Gloved fingers tighten the syringe clamp of a laboratory pump with about 0.25 N m through this part, which is fixed to the M5 end, 9 mm long, of a steel stud and turns with it. As the stud screws down, the part's lower face presses with some 220 N on a 15 mm wide aluminium bar, round the 6.2 mm hole through which the stud passes. There is 45 mm of free height above the bar, the pump is wiped with 70 % ethanol, and a year's need is 400.

A head 21 mm across needs only 250 / 21 = 12 N from each of two fingers. Twelve shallow flutes, cut 0.3 mm deep with a 3 mm cutter, keep gloves from slipping and wipe clean. The whole knob is 20 mm high.

The lower end narrows to 7.5 mm. A small face rubs on the bar at a small radius, so more of the finger torque goes into clamping. Round the 6.2 mm hole it still has 14 mm² of contact, which makes 16 MPa at 220 N, easy for both aluminium parts.

From there the neck widens to 11.5 mm and curves out into the head, which has a recess 16 mm across and 5 mm deep in its top. The M5 thread is 10.5 mm deep, so the 9 mm stud end does not bottom. The knob is turned from 6061-T6 bar, fluted on the mill and anodised.

CAD program (build123d, mm):

```python
"""Clamp knob."""

from build123d import *

STUD_TIP = 9
CUP_D, CUP_BOWL, CUP_H, CUP_HOLLOW, FLUTES, FLUTE_D, FLUTE_DEPTH = 21, 15, 20, (16, 5), 12, 3, 0.3
CUP_NECK = [(3.75, 0), (5.25, 4.5), (5.75, 4.5), (5.75, 6.5)]
PITCH = {3: 0.5, 4: 0.7, 5: 0.8, 6: 1, 8: 1}
DOWN = (Align.CENTER, Align.CENTER, Align.MAX)


def below(x, y, z=0):
    return Pos(x, y, z) * Rot(180, 0, 0)


def bore(d, depth):
    Cylinder(d / 2, depth, align=DOWN, mode=Mode.SUBTRACT)


def tapped(d, depth):
    bore(d, depth)
    bore(d - PITCH[d], depth + 3 * PITCH[d])


def cup(neck, d, bowl, height, hollow):
    """A fluted, hollow head on a neck of (radius, z) points."""
    with BuildPart() as head:
        with BuildSketch(Plane.XZ):
            with BuildLine():
                Polyline((d / 2, bowl), (d / 2, height), (0, height), (0, 0), *neck)
                TangentArc((d / 2, bowl), neck[-1], tangent=(0, -1))
            make_face()
        revolve()
        with Locations((0, 0, height)):
            bore(*hollow)
            with PolarLocations((d + FLUTE_D) / 2 - FLUTE_DEPTH, FLUTES):
                bore(FLUTE_D, height)
    return head.part


with BuildPart() as knob:
    add(cup(CUP_NECK, CUP_D, CUP_BOWL, CUP_H, CUP_HOLLOW))
    with Locations(below(0, 0)):
        tapped(5, STUD_TIP + 1.5)

result = knob.part
```
